We need 2,000 covers a year to close the back and underside of a housing with a brake and open gears, on a door operator hung on a wall. Take the hand-drive shaft's axis and the housing's middle as datum. The side walls' outer faces are 190 mm apart; their edges end 66.5 mm behind the axis and 76 mm below it. The gearbox's underside is 125 mm up, an electric box begins 117 mm forward, and the building's wall is 119 mm back. Each side wall has holes for #10-32 screws at 58 mm back and 107 up, 42 back and 69 down, and 92 forward and 69 down. The shaft sticks out through both walls, with 38.1 mm bearing flanges round it. The cover must come off with the operator in place. It carries no load but knocks, indoors in dust.

Only about 50 mm is free behind the cover, too little for a screwdriver, so every screw has to go in from the side. I make the back and the underside as one L in 1.5 mm galvanised sheet, laser cut and bent, with flanges that lap the outsides of the side walls.

The flanges are 19 mm wide overall. They run only along the back and the bottom, clear of the shaft and its bearing flanges, so the cover drops straight down once its six screws are out. Their 5.5 mm holes clear the #10-32 screws. The back panel stands 2 mm off the walls' rear edges and the bottom 2 mm below their lower edges, so neither rests on a cut edge before the holes line up. The back and bottom flanges are separate, with a 0.5 mm gap where they meet, so the corner needs no weld.

The part in CadQuery (millimetres):

```python
"""Brake cover. The origin is in the housing's middle, 207 mm above the hand-drive shaft's axis; y runs back and z up."""

import cadquery as cq

CASE_BASE = -82
BOX_BACK = -117
PANEL_T = 1.5
SCREW_CLEAR = 5.5
ENCLOSURE_HALF = 95
BRAKE_COVER_BACK, BRAKE_COVER_BOTTOM, BRAKE_COVER_FLANGE = 70, -286.5, 19
BRAKE_COVER_SCREWS = [(58, -100), (42, -276), (-92, -276)]

t, back, bottom, front = PANEL_T, BRAKE_COVER_BACK, BRAKE_COVER_BOTTOM, BOX_BACK + 2
half, low = ENCLOSURE_HALF - t, BRAKE_COVER_BOTTOM + BRAKE_COVER_FLANGE + 0.5


def channel(origin, way, length):
    """A panel with a flange bent up along each side, running from origin along way."""
    x, h = ENCLOSURE_HALF + t, BRAKE_COVER_FLANGE
    return (
        cq.Workplane(cq.Plane(origin, xDir=(-1, 0, 0), normal=way))
        .moveTo(-x, h)
        .lineTo(-x, 2 * t)
        .tangentArcPoint((-x + 2 * t, 0), relative=False)
        .lineTo(x - 2 * t, 0)
        .tangentArcPoint((x, 2 * t), relative=False)
        .lineTo(x, h)
        .lineTo(x - t, h)
        .lineTo(x - t, 2 * t)
        .tangentArcPoint((x - 2 * t, t), relative=False)
        .lineTo(-x + 2 * t, t)
        .tangentArcPoint((-x + t, 2 * t), relative=False)
        .lineTo(-x + t, h)
        .close()
        .extrude(length)
    )


# Back and bottom panels, with the bend between them
cover = (
    cq.Workplane("YZ")
    .moveTo(front, bottom)
    .lineTo(back - 2 * t, bottom)
    .tangentArcPoint((back, bottom + 2 * t), relative=False)
    .lineTo(back, CASE_BASE)
    .lineTo(back - t, CASE_BASE)
    .lineTo(back - t, bottom + 2 * t)
    .tangentArcPoint((back - 2 * t, bottom + t), relative=False)
    .lineTo(front, bottom + t)
    .close()
    .extrude(half, both=True)
)

# Side flanges of the back and of the bottom
cover = cover.union(channel((0, back, low), (0, 0, 1), CASE_BASE - low))
cover = cover.union(channel((0, front, bottom), (0, 1, 0), back - 3 * t - front))

# Screw holes through both sides
screws = (
    cq.Workplane("YZ")
    .pushPoints(BRAKE_COVER_SCREWS)
    .circle(SCREW_CLEAR / 2)
    .extrude(ENCLOSURE_HALF + 2 * t, both=True)
)

result = cover.cut(screws)
```
